- Joins two groups of 29 lithium cells in series, where a battery's current crosses from one row to the other: 42 A in all, 1.45 A a cell.
- Datum: midway between the groups, on the nylon face that carries the part. Plus ends centred at (0, 116), minus ends at (0, -116). Each group: columns at x -17.5, 0, 17.5 of 10, 9, 10 cells at 20.2 pitch.
- Cell ends are nickel-plated steel, 1.45 mm below the face, behind 13 mm windows.
- A shorted cell must be cut off at about 30 A. Plus ends vent hot gas.
- Nylon pegs, 3 mm thick and 2 mm high, at (11.7, 60.6) and (-11.7, -60.6) from the plus centre; (11.7, 80.8) and (-11.7, -80.8) from the minus centre.
- An earthed screw with an 8 mm flange at (-17, 0): keep 5.5 mm away.
- A rib begins at x 27 beside each group.
- A 0.6 mm sense lead along y at x 30.8, y -12 to -4, 3 mm below the face, is welded on.
- 30,000 needed yearly.

The part carries 42 A and also has to fuse each plus cell. Copper sheet of 0.3 mm does both, and a progressive die cuts and forms it in one pass.

The neck is 64 mm wide and passes the earthed screw on both sides of a 21 mm hole. That leaves 43 × 0.3 = 12.9 mm², or 3.3 A/mm², and 6.5 mm from copper to flange.

Each plus end sits under an 11.5 mm window, open for gas. A 0.4 mm arm curls round inside it to a 3 mm weld disc. Its 0.12 mm² carries 1.45 A and should melt near 30 A, which a test must confirm. Minus ends need no fuse, so they get 4.1 mm tabs bent down at 45°.

Pilot holes of 4 mm drop over the pegs. The foil stops 1.5 mm short of the ribs. A 6 mm tag turns down beside the neck to meet the sense lead.

The model, in build123d:

```python
"""Bridge collector."""

from math import radians, tan
from build123d import *

SCREW_Y = 214
BOSS_SCREWS = [(35, 0), (216, 0), (371, 0)]
CELL_L = 65
CELL_PITCH, COLUMN_PITCH, GROUP_PITCH = 20.2, 17.5, 56
GROUP_X, GROUP_Y = [52 + k * GROUP_PITCH for k in range(6)], 116
GROUP = [(column * COLUMN_PITCH, (k - (count - 1) / 2) * CELL_PITCH)
         for column, count in ((-1, 10), (0, 9), (1, 10)) for k in range(count)]
CELL_ROOM = 65.7
LIP_T = 1.1
FOIL_T = 0.3
FOIL_Z = CELL_ROOM / 2 + LIP_T
PILOT_D = 4
PLUS_PEGS, MINUS_PEGS = ([(s * 2 * COLUMN_PITCH / 3, s * row * CELL_PITCH) for s in (1, -1)] for row in (3, 4))  # a reversed collector does not fit
FOIL_SIZE, FOIL_R, FOIL_NOTCH_R = (51, 197), 2, 10.5
TAB_L, TAB_W, TAB_ANGLE, TAB_STEP = 8, 4.1, 45, FOIL_Z - CELL_L / 2  # tabs and arms are drawn with sharp bends
PLUS_WINDOW_D, DISC_D, DISC_X = 11.5, 3, 1
FUSIBLE_W, FUSIBLE_R, FUSIBLE_ARC, FUSIBLE_KNEE, FUSIBLE_ANGLE = 0.4, 4.6, 240, -3.6, 30  # 25 long: carries 1.5 A, melts at about 30 A
SENSE_W, SENSE_REACH, SENSE_DROP, SENSE_R = 6, 5, 6, 0.5
SENSE_LEAD_L = 8
NECK_W = 64
BRIDGE = {"plus": [(0, GROUP_Y)], "minus": [(0, -GROUP_Y)], "sense": ((FOIL_SIZE[0] / 2, -SENSE_LEAD_L), -90)}
UP = (Align.CENTER, Align.CENTER, Align.MIN)


def cell_places(centres):
    return [(cx + x, cy + y) for cx, cy in centres for x, y in GROUP]


def peg_places(plus, minus):
    return [(cx + x, cy + y) for centres, pegs in ((plus, PLUS_PEGS), (minus, MINUS_PEGS)) for cx, cy in centres for x, y in pegs]


def bent_strip(width, reach, drop, t, r):
    """A strip that runs along y on z = 0 and turns down; reach and drop are outside sizes."""
    with BuildPart() as strip:
        with BuildSketch(Plane.YZ) as section:
            Polygon((0, 0), (reach - t, 0), (reach - t, t - drop), (reach, t - drop), (reach, t), (0, t), align=None)
            fillet(section.vertices().sort_by_distance((reach, t))[0], r + t)
            fillet(section.vertices().sort_by_distance((reach - t, 0))[0], r)
        extrude(amount=width / 2, both=True)
    return strip.part


def foil_plan(places, whole=None):
    """The foil over groups that lie side by side, with a round notch at each group's ends but the one that stays whole."""
    with BuildSketch() as plan:
        RectangleRounded(FOIL_SIZE[0] + max(places) - min(places), FOIL_SIZE[1], FOIL_R)
        with Locations([(x, s * (SCREW_Y - GROUP_Y)) for x in places for s in (1, -1) if (x, s) != whole]):
            Circle(FOIL_NOTCH_R, mode=Mode.SUBTRACT)
    return plan.sketch


def plus_window():
    """The opening over a cell's vent, round which the fusible arm curls."""
    curl = CenterArc((0, 0), FUSIBLE_R, 180 - FUSIBLE_ARC, FUSIBLE_ARC)
    with BuildSketch() as window:
        Circle(PLUS_WINDOW_D / 2)
        SlotArc(curl, FUSIBLE_W, mode=Mode.SUBTRACT)
        with PolarLocations(FUSIBLE_R, 1, 180 - FUSIBLE_ARC):
            Rectangle(FUSIBLE_R, FUSIBLE_W, align=(Align.MIN, Align.CENTER), mode=Mode.SUBTRACT)
    return window.sketch


def joggle(root, tip, angle, width):
    """A strip of the foil that slopes down from x = root to the cell's end, and lies on it as far as x = tip."""
    knee, foot = FOIL_T / 2 * tan(radians(angle / 2)), root + TAB_STEP / tan(radians(angle))
    with BuildPart() as strip:
        with BuildSketch(Plane.XZ):
            Polygon((root - 1, FOIL_T), (root - 1, 0), (root - knee, 0), (foot - knee, -TAB_STEP), (tip, -TAB_STEP),
                    (tip, FOIL_T - TAB_STEP), (foot + knee, FOIL_T - TAB_STEP), (root + knee, FOIL_T), align=None)
        extrude(amount=width / 2, both=True)
    return strip.part


def collector(plan, plus, minus, sense):
    """Foil with a weld disc on a fusible arm at each plus end, a wide tab at each minus end, and a sense tag."""
    window = plus_window()
    with BuildPart() as foil:
        with BuildSketch():
            add(plan)
            if plus:
                with Locations(cell_places(plus)):
                    add(window, mode=Mode.SUBTRACT)
            if minus:
                with Locations(cell_places(minus)):
                    Rectangle(TAB_L, TAB_W, mode=Mode.SUBTRACT)
            with Locations(peg_places(plus, minus)):
                Circle(PILOT_D / 2, mode=Mode.SUBTRACT)
        extrude(amount=FOIL_T)
        if plus:
            with Locations(cell_places(plus)):
                add(joggle(FUSIBLE_KNEE, DISC_X, FUSIBLE_ANGLE, FUSIBLE_W))
                with Locations((DISC_X, 0, -TAB_STEP)):
                    Cylinder(DISC_D / 2, FOIL_T, align=UP)
        if minus:
            with Locations(cell_places(minus)):
                add(joggle(-TAB_L / 2, TAB_L / 2 - TAB_STEP * tan(radians(TAB_ANGLE / 2)), TAB_ANGLE, TAB_W))
        with Locations(Location(*sense)):
            add(bent_strip(SENSE_W, SENSE_REACH, SENSE_DROP, FOIL_T, SENSE_R))
    return foil.part


def bridge_plan():
    """The neck passes on both sides of the earthed screw."""
    with BuildSketch() as plan:
        for s in (1, -1):
            with Locations((0, s * GROUP_Y)):
                add(foil_plan([0], (0, -s)))
        with Locations((FOIL_SIZE[0] / 2, 0)):
            RectangleRounded(NECK_W, 2 * GROUP_Y, FOIL_R, align=(Align.MAX, Align.CENTER))
        with Locations((BOSS_SCREWS[0][0] - GROUP_X[0], 0)):
            Circle(FOIL_NOTCH_R, mode=Mode.SUBTRACT)
    return plan.sketch


result = collector(bridge_plan(), **BRIDGE)
```
